- Holds the electronics of a position switch that slides in a cylinder's T-slot and is locked where it is needed, with a small key from outside. 1,500 a year.
- Datum: the slot's floor. The slot is 6.5 mm wide inside up to 3 mm, closes at 45° to a mouth of 5.3 mm, and is 5 mm deep. Nothing may stand out of it except the cable.
- Board: 19 x 4.5 x 0.8 mm, parts up to 1.8 mm high on its outer side, all within the middle 3 mm of its width. The cable, 2.6 mm across, is soldered on before the board goes in.
- A lamp 2.9 mm from the board's cable end must be seen from outside, through a clear window 2.8 mm square with a foot 4.1 x 3.2 x 0.4 mm.
- Clear resin fills the inside. The cable must not pull out.
- Metal dust, 24 V.

The slot gives the cross-section: wings 6.2 mm wide under the lips and a 5 mm back in the mouth. I mould it in black PA6, 26.7 mm long and 4.5 mm high. Lifted 0.4 mm against the lips, it ends 0.1 mm below the slot's mouth.

The lift comes from an M2.5 set screw at the rear end that bears on the slot's floor. Its thread is in a brass insert, moulded in, because the switch will be moved and locked again.

The whole inside is open to the underside, so one core forms it. The board's pocket is 4.8 mm wide. Above it the room narrows to 3.5 mm, which leaves 0.75 mm walls and a 1 mm roof with a 3 mm square hole for the window. A 2.7 mm notch, open below, lets the cable drop in together with its board. A 2.4 mm boss lengthens it, so the resin holds 4.4 mm of sheath.

CAD program (build123d, mm):

```python
"""Switch housing. z = 0 is its underside, 0.4 mm above the slot's floor once it is locked, and z points to the slot's mouth; x = 0 is the end face that carries the cable's boss."""

from build123d import *

EDGE = 0.2
SLOT_W = 6.5
SLOT_FLOOR = 8.5  # from the cylinder's axis
SLOT_LIP = 11.5  # from the cylinder's axis to where the lips begin to close in at 45 degrees
LEAD = 0.3
SWITCH_L, SWITCH_W, SWITCH_H = 26.7, 5, 4.5
SWITCH_WING_W = 6.2
SWITCH_LIFT = 0.4  # its screw holds it this far off the slot's floor, against the lips
SWITCH_WING_H = SLOT_LIP - SLOT_FLOOR - SWITCH_LIFT + (SLOT_W - SWITCH_WING_W) / 2
SWITCH_WALL = 1
SWITCH_ROOM_W, SWITCH_ROOM_R = 3.5, 0.25
SWITCH_ROOM_FROM, SWITCH_ROOM_TO = 0.7, 21.9  # open past both ends of the board, for the resin and the air
SET_X = 24.4
SET_HOLE_D = 2.7
INSERT_D, INSERT_L = 3.5, 3
LENS_X, LENS_SIDE, LENS_R = 4.1, 3, 0.5
BOSS_D, BOSS_L = 3.6, 2.4
CABLE_D, CABLE_Z = 2.6, 2
CABLE_NOTCH_W = CABLE_D + 0.1  # open to the underside, so that the cable drops in with its board
BOARD_L, BOARD_W, BOARD_T = 19, 4.5, 0.8
BOARD_PLAY = 0.15
POTTING_T = 0.5  # under the board
BOARD_X = 2  # where the cable's sheath ends, in the resin
BOARD_TOP = POTTING_T + BOARD_T
UP = (Align.CENTER, Align.CENTER, Align.MIN)
DOWN = (Align.CENTER, Align.CENTER, Align.MAX)


def underside(*spots):
    """Places on z = 0 for holes that go up into the piece."""
    return Locations(*[Location((x, y, 0), (180, 0, 0)) for x, y in spots])


def topside(z, *spots):
    return Locations(*[(x, y, z) for x, y in spots])


def lead_in(d, size=LEAD):
    Cone(d / 2, d / 2 + size, size, align=DOWN, mode=Mode.SUBTRACT)


def lens_outline(play=0):
    with BuildSketch() as outline:
        RectangleRounded(LENS_SIDE - 2 * play, LENS_SIDE - 2 * play, LENS_R - play)
    return outline.sketch


def switch_room():
    """All that is open to the housing's underside: the board's pocket, the room over it for lamp and reed contact, and the cable's notch."""
    with BuildPart() as room:
        with Locations((SWITCH_ROOM_FROM, 0, 0)):
            Box(SWITCH_ROOM_TO - SWITCH_ROOM_FROM, SWITCH_ROOM_W, SWITCH_H - SWITCH_WALL, align=(Align.MIN, Align.CENTER, Align.MIN))
        fillet(room.edges().group_by(Axis.Z)[-1].filter_by(lambda e: e.center().X > BOARD_X), SWITCH_ROOM_R)
        with Locations((BOARD_X + BOARD_L / 2, 0, 0)):
            Box(BOARD_L + 2 * BOARD_PLAY, BOARD_W + 2 * BOARD_PLAY, BOARD_TOP, align=UP)
        extrude(arch(CABLE_NOTCH_W), BOSS_L + SWITCH_ROOM_FROM)
    return room.part


def arch(width):
    """Round over the cable and straight down to the underside, at the end of the boss."""
    with BuildSketch(Plane.YZ.offset(-BOSS_L)) as outline:
        Rectangle(width, CABLE_Z, align=(Align.CENTER, Align.MIN))
        with Locations((0, CABLE_Z)):
            Circle(width / 2)
    return outline.sketch


flank = [(SWITCH_WING_W / 2, 0), (SWITCH_WING_W / 2, SWITCH_WING_H), (SWITCH_W / 2, SWITCH_WING_H + (SWITCH_WING_W - SWITCH_W) / 2), (SWITCH_W / 2, SWITCH_H)]
with BuildPart() as housing:
    with BuildSketch(Plane.YZ):
        Polygon(*flank, *[(-y, z) for y, z in reversed(flank)], align=None)
    extrude(amount=SWITCH_L)
    fillet(housing.edges().group_by(Axis.Z)[-1], EDGE)
    extrude(arch(BOSS_D), BOSS_L)
    add(switch_room(), mode=Mode.SUBTRACT)
    extrude(Pos(LENS_X, 0, SWITCH_H) * lens_outline(), -SWITCH_WALL, mode=Mode.SUBTRACT)
    with underside((SET_X, 0)):
        CounterBoreHole(SET_HOLE_D / 2, INSERT_D / 2, INSERT_L)
    with topside(SWITCH_H, (SET_X, 0)):
        lead_in(SET_HOLE_D)

result = housing.part
```
